The hub joins a mower's cutting disc to its motor. It runs at 2,850 rpm with 0.2 N m, 0.5 N m at peak, and must survive the loss of one blade, an unbalance of 27 N.

Let z = 0 be the disc's upper face, z up to the motor. The disc is 3 mm thick there, with a 12.1 mm bore and three 4.5 mm holes on a 26 mm circle for M4 screws from below. The motor's spindle is 8 mm, with a flat 3.5 mm from its axis over the last 11 mm and an M4 thread in its end, which lies at z 0.5. A fixed plastic ring with a 17.2 mm hole starts at z 9.8; grass should not find its way through it. Screw heads under the ring reach down to z 7.6, from 17.3 mm radius outwards.

The disc comes off for service and must return to centre. Wet grass, all season. 20,000 a year.

What matters is that disc and spindle share one axis, so the hub is turned. I use 6061-T6: light, strong enough for M4 threads and fit for wet grass.

The 8 mm bore ends in a floor at z 0.5, and the spindle's end sits on it. An M4 screw from below, through a 4.5 mm hole, pulls the two together, so the height is fixed without adjustment. An M4 set screw at z 3.5 bears on the flat and carries the torque.

The flange is 34 mm across and 7 mm thick. It gives the disc screws 7 mm of thread and stays under the screw heads of the ring. A 12 mm pilot, 3 mm long, centres the disc each time it returns.

Above the flange a 16 mm boss reaches up to z 12, into the fixed ring. The 0.6 mm gap round it keeps grass away from the motor's bearing.

The part in CadQuery (millimetres):

```python
"""Cutter hub. z = 0 is the face that the disc is screwed to."""

import cadquery as cq

CASE_CLEAR = 4.5
HUB_PCD = 26

HUB_FLOOR, HUB_TOP, HUB_SET_Z, HUB_FLANGE, HUB_BOSS, HUB_PILOT, SPINDLE_D = 0.5, 12, 3.5, (34, 7), 16, (12, 3), 8

# A half section (radius, height), to be revolved about z.
section = [
    (CASE_CLEAR / 2, -HUB_PILOT[1]),
    (HUB_PILOT[0] / 2 - 0.4, -HUB_PILOT[1]),
    (HUB_PILOT[0] / 2, 0.4 - HUB_PILOT[1]),
    (HUB_PILOT[0] / 2, 0),
    (HUB_FLANGE[0] / 2, 0),
    (HUB_FLANGE[0] / 2, HUB_FLANGE[1]),
    (HUB_BOSS / 2, HUB_FLANGE[1]),
    (HUB_BOSS / 2, HUB_TOP),
    (SPINDLE_D / 2 + 0.4, HUB_TOP),
    (SPINDLE_D / 2, HUB_TOP - 0.4),
    (SPINDLE_D / 2, HUB_FLOOR),
    (CASE_CLEAR / 2, HUB_FLOOR),
]

hub_screws = cq.Workplane("XY").polarArray(HUB_PCD / 2, 30, 360, 3).circle(4 / 2).extrude(HUB_FLANGE[1])
set_screw = cq.Workplane("XZ", origin=(0, 0, HUB_SET_Z)).circle(4 / 2).extrude(-HUB_FLANGE[0])

hub = (
    cq.Workplane("XZ")
    .polyline(section)
    .close()
    .revolve(360, (0, 0, 0), (0, 1, 0))
    .cut(hub_screws)
    .cut(set_screw)
)

result = hub
```
